This plate joins a robot arm's foot to the end of the shoulder beam, whose bolt patterns differ. All positions are from the beam's axis, with 0° pointing down. The beam's end face is 124 mm across, with a 20 mm vent hole in the middle, four M8 threads 11 mm deep on a 60 mm circle at 45°, and two 6 mm dowels on a 100 mm circle at 0° and 180° that stand out 10 mm. The arm's foot is 170 mm across with an 84 mm hollow in the middle. It has four M8 screws on a 132 mm circle at 45° that reach 14 mm beyond its face, and two 6 mm dowel holes on the same circle at 90° and 270°. A stretched arm loads the joint with 180 N m of bending or 140 N m of twist, outdoors. Forty a year are needed.

Two bolt circles that can't share screws call for a plate between them: first the plate goes on the beam, then the foot on the plate. It is a slice of 6061 bar, faced flat on the lathe, drilled in a jig, reamed for the dowels and left bare, since 6061 withstands the weather.

- **Thickness 15 mm:** the foot's screws find 14 mm of thread, 1.75 times their diameter, as aluminium needs. If the foot tilts about its edge, 180 N m pulls the most loaded one with only about 0.6 kN.
- **Inner screws:** counterbored 6 mm, which leaves 9 mm under the heads, so an M8 x 20 fills the beam's 11 mm of thread. The heads stand 2 mm proud, inside the foot's hollow.
- **Dowels:** tight holes for the foot's pair, and 6.03 mm for the beam's, so the plate slides on by hand.
- **Outside:** 180 mm, 5 mm past the foot all round.
- **Middle:** a 20 mm hole keeps the beam's vent open.

The model, in CadQuery:

```python
"""Shoulder plate. The face at z = 0 lies on the beam's end, and +x points down."""

import cadquery as cq

SHOULDER_PLATE_D = 180
SHOULDER_PLATE_T = 15
SHOULDER_SINK = 6
BEAM_END_PCD = 60
BEAM_PIN_PCD = 100
ARM_FOOT_PCD = 132
FOOT_DOWEL = 6
CLEAR = {3: 3.4, 4: 4.5, 5: 5.5, 6: 6.6, 8: 9, 10: 11}

plate = (
    cq.Workplane("XY")
    .circle(SHOULDER_PLATE_D / 2)
    .circle(10)
    .extrude(SHOULDER_PLATE_T)
    .edges("%CIRCLE")
    .chamfer(1)
)

result = (
    plate.faces(">Z")
    .workplane(origin=(0, 0, SHOULDER_PLATE_T))
    .polarArray(BEAM_END_PCD / 2, 45, 360, 4)
    .cboreHole(CLEAR[8], 14, SHOULDER_SINK)
    .polarArray(ARM_FOOT_PCD / 2, 45, 360, 4)
    .hole(8)
    .polarArray(ARM_FOOT_PCD / 2, 90, 360, 2)
    .hole(FOOT_DOWEL)
    .polarArray(BEAM_PIN_PCD / 2, 0, 360, 2)
    .hole(FOOT_DOWEL + 0.03)
)
```
